A carrier holds two wheels on the long side of a warehouse robot and moves 30 mm up and down; heights are above the rails with it lowered, widths from its middle. It mates with two wheel hubs (pilot 32 mm, four M5 on a 78 mm circle) at ±205, height 80; four guide blocks on its outer face (M3 on 25 x 20 mm) at ±278, heights 323 and 406; and a lifting dog, 20 mm round with flats 15.9 mm apart, at height 528, which needs 1.5 mm of sideways float. A plate that moves with the dog lies in the carrier's plane; its notch is 36 mm wide, from height 514 up to two pins at 544.4, and the carrier must work clear of both. The screws of the guide rail at −278 are tightened through the carrier: the one at height 360 with it lowered, those at 320 and 400 with it raised 25 mm; the top one, at 440, is reached over its edge. It also carries a drive board (holes 160 x 54 mm round height 155), a laser sensor at 62, height 50, a skirt and, on every second carrier, a sprung measuring arm pivoted at −30, height 41. The dog presses down with 907 N, which one wheel may take alone, and with 4.3 kN at peak; 1,000 are needed a year.

All the neighbours lie on one plane, so the carrier is a flat plate: 6061-T6, 8 mm thick, laser cut, with the pilot bores and the dog's slot milled.

It is 590 mm wide at the guides and narrows to a neck 33 mm wide at the dog. The slot is 23 x 16 mm, which gives the dog its float but hardly any play in height. At 4.3 kN the dog's flat bears on about 12 x 7.5 mm, or 48 MPa, and the neck below carries 4,300 / (33 x 8) = 16 MPa.

If one wheel takes 907 N, the carrier tries to tilt with 186 Nm. The blocks stand 83 mm apart on each rail and answer with about 1.1 kN each.

Two large windows take out metal between neck and guides. Smaller ones above the hubs let the motor leads through. The wheel screws are countersunk from inside, and the guide screws sit in spot faces 1 mm deep.

The part in build123d (millimetres):

```python
"""Side carrier."""

import functools
import math
from collections import namedtuple
from build123d import *

BOTH = (-1, 1)
UP, DOWN = (0, 0, 1), (0, 0, -1)
PITCH = {3: 0.5, 4: 0.7, 5: 0.8, 6: 1, 8: 1.25, 10: 1.5, 16: 2}  # ISO 261
CLEARANCE = {3: 3.4, 4: 4.5, 5: 5.5, 6: 6.6, 8: 9, 10: 11, 16: 16.5}  # ISO 273
Drilling = namedtuple("Drilling", "at along d depth through thread pitch sink ream flat", defaults=(True, 0, 0, 0, False, False))


def tapped(size, at, depth, along=DOWN, through=True, pitch=None):
    pitch = pitch or PITCH[size]
    return Drilling(at, along, round(size - pitch + 0.01, 1), depth, through, size, pitch)


def clear(size, at, depth, along=DOWN):
    return Drilling(at, along, CLEARANCE[size], depth)


def sunk(size, at, depth, along=DOWN):
    """Clearance hole with the seat of an ISO 10642 head."""
    return Drilling(at, along, CLEARANCE[size], depth, sink=round(2.24 * size, 2))


def polar(centre, radius, angle):
    return centre[0] + radius * math.cos(math.radians(angle)), centre[1] + radius * math.sin(math.radians(angle))


def corners(x, y):
    return [(a * x, b * y) for a in BOTH for b in BOTH]


def bolt_circle(d, count=4, start=45):
    return [polar((0, 0), d / 2, start + 360 * k / count) for k in range(count)]


def symmetric(half):
    """The whole outline from its right half."""
    return [*half, *((-p[0], *p[1:]) for p in reversed(half))]


WHEEL_D = 160
AXLE_V = WHEEL_D / 2
END_WHEEL_U, SIDE_WHEEL_U = 195, 205
HUB_PILOT_D = 32
HUB_BOLT_CIRCLE = 78
GRID_PITCH = 43
DIMPLE_ROW_V = 324
END_COVER_SCREWS = [(c * GRID_PITCH, DIMPLE_ROW_V + r * GRID_PITCH) for c, r in ((-5, 0), (-5, 3), (5, 0), (5, 3), (0, 0), (0, 2))]
TONGUE_SCREW = (0, 59)
SKIRT_SCREWS = [TONGUE_SCREW, (-262, 212), (262, 212), (-118, 180), (118, 180)]
Guide = namedtuple("Guide", "rail length holes block caps gap screws thread")  # rail: width, height; block: width, length, height
POST_GUIDE = Guide((15, 10), 160, (20, 60, 100, 140), (32, 27, 16), 42, 4, corners(12.5, 10), 4)  # MGN15
RAIL_V = 300
END_RAIL_U = 244
SIDE_RAIL_U = 278
BLOCK_V = (323, 406)
RAIL_KEY_D = 5
RAIL_KEY_V = [RAIL_V + v - lift for v, lift in zip(POST_GUIDE.holes, (25, 0) * 2)]
CARRIER_T, CARRIER_LOW, NECK_HALF, NECK_TOP = 8, 30, 16.5, 544
NECK_FLOAT = 1.5  # each way
DOG_V = 528
DOG_D = 20
DOG_SLOT = (DOG_D + 2 * NECK_FLOAT, 16, 4)
DOG_LEAD_IN = 0.5
NECK_PLATE_HALF = 66
BOARD_HOLES = corners(80, 27)
CARRIER_BOARD_V = 155
LEAD_WINDOW = (16, 21, 128)  # half width, from and to above the axle
BUS_TIE = (62, 272)
LEAD_TIE = (140, 238)
LASER_AT, LASER_SCREW_U = (62, 50), 11
ARM_PIVOT = (-30, 41)
ARM_STOP_U = -45
ARM_SPRING_U = -59
ARM_HALF = 8
SPRING_FITTED = 24
SPRING_POCKET = 3
SEAT, SEAT_SCREW_U = (32, 14, 12), 10.5
SEAT_V = ARM_PIVOT[1] + ARM_HALF + SPRING_FITTED - 2 * SPRING_POCKET + SEAT[1] / 2
END_CARRIER_HALF = [(240, CARRIER_LOW, 20), (262, 62, 20), (262, 470, 12), (NECK_PLATE_HALF, 506, 8), (NECK_HALF, 506, 5), (NECK_HALF, NECK_TOP, 5)]
SIDE_CARRIER_HALF = [(250, CARRIER_LOW, 20), (275, 62, 20), (275, 280, 12), (295, 300, 6), (295, 430, 6), (NECK_PLATE_HALF, 502, 12), (NECK_HALF, 502, 5), (NECK_HALF, NECK_TOP, 5)]
END_CARRIER_WINDOW = [(45, 298, 15), (198, 298, 15), (198, 440, 15), (45, 465, 15)]
SIDE_CARRIER_WINDOW = [(45, 298, 15), (235, 298, 15), (235, 405, 15), (45, 462, 15)]
BLOCK_SEAT_D, BLOCK_SEAT_DEPTH = 6.5, 1  # spot faces for the guide blocks' screws


def block_screws(end):
    return [(s * (END_RAIL_U if end else SIDE_RAIL_U) + u, block + v) for s in BOTH for block in BLOCK_V for u, v in POST_GUIDE.screws]


def block_seats(end):
    """On the face that looks away from the guide blocks."""
    return [Drilling((*p, CARRIER_T if end else 0), DOWN if end else UP, BLOCK_SEAT_D, BLOCK_SEAT_DEPTH, False, flat=True) for p in block_screws(end)]


def carrier_holes(end):
    """Drilled from the inner face."""
    wheel, rail = (END_WHEEL_U, END_RAIL_U) if end else (SIDE_WHEEL_U, SIDE_RAIL_U)
    threads = [*((3, (u, CARRIER_BOARD_V + v)) for u, v in BOARD_HOLES), *((3, (LASER_AT[0] + s * LASER_SCREW_U, LASER_AT[1])) for s in BOTH),
               (6, ARM_PIVOT), *((4, (ARM_SPRING_U + s * SEAT_SCREW_U, SEAT_V)) for s in BOTH),
               *([(3, TONGUE_SCREW), *((4, p) for p in END_COVER_SCREWS)] if end else [(3, p) for p in SKIRT_SCREWS])]
    return [*(sunk(5, (s * wheel + u, AXLE_V + v, 0), CARRIER_T, UP) for s in BOTH for u, v in bolt_circle(HUB_BOLT_CIRCLE)),
            *(clear(3, (*p, 0), CARRIER_T, UP) for p in block_screws(end)),
            *(Drilling((rail if end else -rail, v, 0), UP, RAIL_KEY_D, CARRIER_T) for v in (RAIL_KEY_V if end else RAIL_KEY_V[:-1])),  # a side carrier ends under the top screw
            *(tapped(size, (*p, 0), CARRIER_T, UP) for size, p in threads),
            Drilling((ARM_STOP_U, ARM_PIVOT[1], 0), UP, 3.98, CARRIER_T, ream=True)]


def outline(points, plane=Plane.XY):
    """A closed outline through (x, y) or (x, y, corner radius)."""
    plain = [tuple(p[:2]) for p in points]
    if sum(a[0] * b[1] - a[1] * b[0] for a, b in zip(plain, plain[1:] + plain[:1])) < 0:
        plain.reverse()
    with BuildSketch(plane) as sketch:
        Polygon(*plain, align=None)
        for x, y, radius in (p for p in points if len(p) > 2):
            fillet(sketch.vertices().sort_by_distance((x, y, 0))[0], radius)
    return sketch.sketch


def half_section(profile):
    return outline(profile, Plane.XZ)


def rounded(width, length, radius, z=0, at=(0, 0), angle=0):
    with BuildSketch(Plane.XY.offset(z)) as sketch:
        with Locations(at):
            RectangleRounded(width, length, radius, rotation=angle)
    return sketch.sketch


def drill_depth(hole):
    """A blind thread is drilled three pitches deeper."""
    return hole.depth + (0 if hole.through else 3 * hole.pitch)


@functools.cache
def hole_body(hole):
    radius, end = (hole.thread or hole.d) / 2, drill_depth(hole)
    profile = [(0, 0), *([(hole.sink / 2, 0), (radius, radius - hole.sink / 2)] if hole.sink else [(radius, 0)]), (radius, -hole.depth)]
    if end > hole.depth:
        profile += [(hole.d / 2, -hole.depth), (hole.d / 2, -end)]
    with BuildPart() as body:
        revolve(half_section([*profile, (0, -end - (0 if hole.through or hole.flat else 0.3 * hole.d))]), Axis.Z)
    return body.part


def drill(holes):
    """Cuts the holes from the part that is being built."""
    add([Plane(h.at, z_dir=-Vector(h.along)).location * hole_body(h._replace(at=None, along=None)) for h in holes], mode=Mode.SUBTRACT)


def carrier_plan(end):
    half, window, wheel = (END_CARRIER_HALF, END_CARRIER_WINDOW, END_WHEEL_U) if end else (SIDE_CARRIER_HALF, SIDE_CARRIER_WINDOW, SIDE_WHEEL_U)
    width, low, high = LEAD_WINDOW
    with BuildSketch() as plan:
        add(outline(symmetric(half)))
        for side in BOTH:
            add(outline([(side * u, v, r) for u, v, r in window]), mode=Mode.SUBTRACT)
            with Locations((side * wheel, AXLE_V + (low + high) / 2)):
                RectangleRounded(2 * width, high - low, 5, mode=Mode.SUBTRACT)
        with Locations(*(((-1 if end else 1) * BUS_TIE[0], BUS_TIE[1] + s * 8) for s in BOTH), *((a * LEAD_TIE[0], LEAD_TIE[1] + b * 12) for a, b in corners(1, 1))):
            Circle(4, mode=Mode.SUBTRACT)
    return plan.sketch


def dog_slot(stock=0):
    width, height, radius = DOG_SLOT
    return rounded(width - 2 * stock, height - 2 * stock, radius - stock, at=(0, DOG_V))


end = False

with BuildPart() as plate:
    extrude(carrier_plan(end), CARRIER_T, UP)
    extrude(dog_slot(), CARRIER_T, UP, mode=Mode.SUBTRACT)
    chamfer(plate.edges(Select.LAST).group_by(Axis.Z)[-1], DOG_LEAD_IN)
    drill([Drilling((s * (END_WHEEL_U if end else SIDE_WHEEL_U), AXLE_V, 0), UP, HUB_PILOT_D, CARRIER_T) for s in BOTH])
    drill(carrier_holes(end))
    drill(block_seats(end))

result = plate.part
```
